Cooling air enters a compressor cabinet partly through its rear wall, which one person must be able to take off for service. Taken from the middle of the opening's lower edge, the posts stand 375 mm to either side and the fixed header begins at a height of 993 mm; two 8 mm pegs, 14 mm tall, rise from the floor 178 mm either side and 18 mm behind the face, and two latches with 22 mm barrels above them catch behind the header. About 1.1 m³/s should pass through a washable mat on the inside, 680 x 660 mm and centred 380 mm up, which seals on foam rims 20 mm wide round its edge and down its middle and is held through them by six M5 studs, welded to the wall at heights of 160 and 600 mm, in the middle and 330 mm to either side, while sound-absorbing foam covers part of the wall above it; the yearly number is 200.

The wall has to breathe below, stay closed above and come off without tools. I bend it as a pan of 1.5 mm DC01, 744 x 987 mm with 30 mm flanges, and powder-coat it once the mat's six studs are welded on, with their threads masked. It weighs about 7 kg bare.

Air enters through 228 slots of 90 x 12 mm. Together they open 0.24 m², so 1.1 m³/s passes at 4.6 m/s. They form two fields, each 286 x 604 mm, which fit inside the mat's two clear openings of 310 x 620 mm. No slot lies under a rim, where it would be blocked. Above them the sheet has no slots, as it carries the foam there.

There is no hinge. The lower flange has two 9.6 mm holes that drop over the pegs, and their 1.6 mm of play lets the panel tilt. It must tilt before it is lifted, because the 6 mm gap under the header is less than the pegs' height. Two 22.5 mm holes near the top take the latches.

The model, in build123d:

```python
"""Rear panel, lying on its back: y points up the wall, and z out of the cabinet."""

from collections import namedtuple
from itertools import pairwise
from build123d import *

CAB_W = 1000
FLOOR_Z = 220
SHEET_T = 1.5
CORNER_GAP = 0.5
POST_W = 125
WALL_D = 30
SCREW_IN = 18
PANEL_GAP, PANEL_TOP_GAP = 3, 6
HEADER_Z = 1213
END_BAY = CAB_W - 2 * POST_W
Panel = namedtuple("Panel", "w h latches")  # latches: how far apart the two latches, and the two pegs, stand
END_PANEL = Panel(END_BAY - 2 * PANEL_GAP, HEADER_Z - PANEL_TOP_GAP - FLOOR_Z, 356)
LATCH_DROP = 47
PEG_HOLE = 9.6
DEVICE_HOLE = 22.5
FIELD_X = 165
FIELD_Z = 600
REAR_SLOT, REAR_PITCH, REAR_SLOTS = (90, 12), (98, 16), (3, 38)  # of the slots in each of the two fields: size, pitch, count
X, Y, Z = Vector(1, 0, 0), Vector(0, 1, 0), Vector(0, 0, 1)
HOME = Location()


def at(origin, z=Z, x=None):
    """A place whose z axis, and x axis if given, point as named."""
    return Location(Plane(origin=origin, z_dir=z, x_dir=x or (Y if abs(z.X) > 0.99 else X - z * z.X)))


def raised(places, height):
    return [p * Pos(0, 0, height) for p in places]


def grid(dx, dy, place=HOME):
    """The corners of a rectangle, or the ends of a line if one side is 0."""
    return [place * Pos(x, y) for x in sorted({-dx / 2, dx / 2}) for y in sorted({-dy / 2, dy / 2})]


def latch_holes(panel):
    return grid(panel.latches, 0, Pos(0, panel.h - LATCH_DROP))


def peg_holes(panel):
    return grid(panel.latches, 0, at((0, 0, -SCREW_IN), Y))


FIELDS = grid(2 * FIELD_X, 0, Pos(0, FIELD_Z - FLOOR_Z))
CUT = Mode.SUBTRACT


def rod(d, start, end, *places, mode=Mode.ADD):
    """A cylinder along the z of each place."""
    with Locations(*raised(places or [HOME], (start + end) / 2)):
        Cylinder(d / 2, end - start, mode=mode)


def bore(d, start, end, *places):
    rod(d, start, end, *places, mode=CUT)


def pierce(d, *places):
    """Holes through the sheet that lies at each place."""
    bore(d, -8, 8, *places)


def block(x, y, z, place=HOME, mode=Mode.ADD):
    """A box; each size is a range, or a length about the middle."""
    spans = [s if isinstance(s, tuple) else (-s / 2, s / 2) for s in (x, y, z)]
    with Locations(place * Pos(*(sum(s) / 2 for s in spans))):
        Box(*(abs(b - a) for a, b in spans), mode=mode)


def bend_radius(t):
    return t if t < 6 else 1.25 * t


def folded(line, t, start, end, plane=Plane.XY):
    """Sheet folded along a line, with the metal on its left."""
    near = [Vector(p) for p in line]
    left = [Z.cross((b - a).normalized()) for a, b in pairwise(near)]
    far = [p + (m + n) * (t / (1 + m.dot(n))) for p, m, n in zip(near, [left[0], *left], [*left, left[-1]])]
    with BuildSketch(plane.offset(start)) as section:
        Polygon(*near, *far[::-1], align=None)
        for a, b, (m, n) in zip(near[1:], far[1:], pairwise(left)):
            outer, inner = (a, b) if m.cross(n).Z > 0 else (b, a)
            fillet(section.vertices().sort_by_distance(inner)[0], bend_radius(t))
            fillet(section.vertices().sort_by_distance(outer)[0], bend_radius(t) + t)
    extrude(section.sketch, end - start, dir=plane.z_dir)


def relief(t):
    """How far a bend ends short of a box's corner."""
    return bend_radius(t) + t + 0.5


def tray(w, h, depth, t, place=HOME, lips=(0, 0)):
    """A pan with its face on z = 0 and four flanges below. Lips (on the x sides, on the y sides) turn in, or out if negative."""
    for turn, span, length, lip, short in ((0, w, h, lips[0], t + CORNER_GAP), (90, h, w, lips[1], 0)):
        side = place * Rot(0, 0, turn)
        half = [(span / 2 - lip, -depth)] * bool(lip) + [(span / 2, -depth), (span / 2, 0)]
        folded(half + [(-x, z) for x, z in half[::-1]], t, relief(t) - length / 2, length / 2 - relief(t), Plane(side * Rot(90, 0, 0)))
        for s in (-1, 1):
            block((s * span / 2, s * (span / 2 - t)), length - 2 * short, (relief(t) * any(lips) - depth, -relief(t)), side)


def slots(size, pitch, count, place):
    """A field of vent slots through the sheet at the place."""
    with BuildSketch(Plane(place)) as field:
        with GridLocations(*pitch, *count):
            SlotOverall(*size)
    extrude(field.sketch, 4, both=True, mode=CUT)


def loose_panel(panel):
    """A lift-off panel, with its origin in the middle of its lower edge."""
    tray(panel.w, panel.h, WALL_D, SHEET_T, Pos(0, panel.h / 2))
    pierce(DEVICE_HOLE, *latch_holes(panel))
    pierce(PEG_HOLE, *peg_holes(panel))


with BuildPart() as part:
    loose_panel(END_PANEL)
    for centre in FIELDS:
        slots(REAR_SLOT, REAR_PITCH, REAR_SLOTS, centre)

result = part.part
```
